Four M16 x 180 bolts clamp a gantry's beam to each column. Each passes a 3 mm washer, a 20 mm pad and a 20 mm head plate, both painted, and is tightened to 30 kN. The paint may settle by about 0.03 mm, and the joint must not lose most of its clamping force when it does. Design the piece that goes between the head plate's underside and the M16 nut, which is 14.8 mm high and 24 across flats. The nearest neighbour is a gusset face 41 mm from the bolt's axis. We need 240 a year, for a machine shop with coolant mist.

A short bolt loses its force quickly when paint settles. Clamped over 43 mm, an M16 at 30 kN stretches 30,000 x 43 / (210,000 x 157) = 0.04 mm, so 0.03 mm of settling takes most of it. A 100 mm sleeve raises the clamped length to 143 mm and the stretch to 0.13 mm; the same settling then costs about a quarter.

The sleeve is turned and drilled from S235 bar and blackened. Its 17.5 mm bore clears the bolt, and the 32 mm outside is wider than the nut and stays 25 mm clear of the gusset. At the chamfered ends 466 mm² remain, so 30 kN gives 64 MPa against the head plate. The nut bears only on a ring from the bore out to about 22.5 mm, which is 157 mm², and gives 191 MPa there; S235 bar of this thickness yields at 225 MPa, so it holds. The bolt still shows about 22 mm beyond the nut. Both ends have the same 1 mm chamfer, so it fits either way up.

The part in CadQuery (millimetres):

```python
"""Bolt sleeve."""

import cadquery as cq

CLEARANCE = {3: 3.4, 4: 4.5, 5: 5.5, 6: 6.6, 8: 9, 10: 11, 12: 13.5, 16: 17.5, 20: 24}
SLEEVE_D, SLEEVE_L = 32, 100
LEAD_IN = 1

sleeve = (
    cq.Workplane("XY")
    .circle(SLEEVE_D / 2)
    .extrude(SLEEVE_L)
    .faces("<Z or >Z")
    .edges()
    .chamfer(LEAD_IN)
    .faces(">Z")
    .workplane()
    .hole(CLEARANCE[16])
)

result = sleeve
```
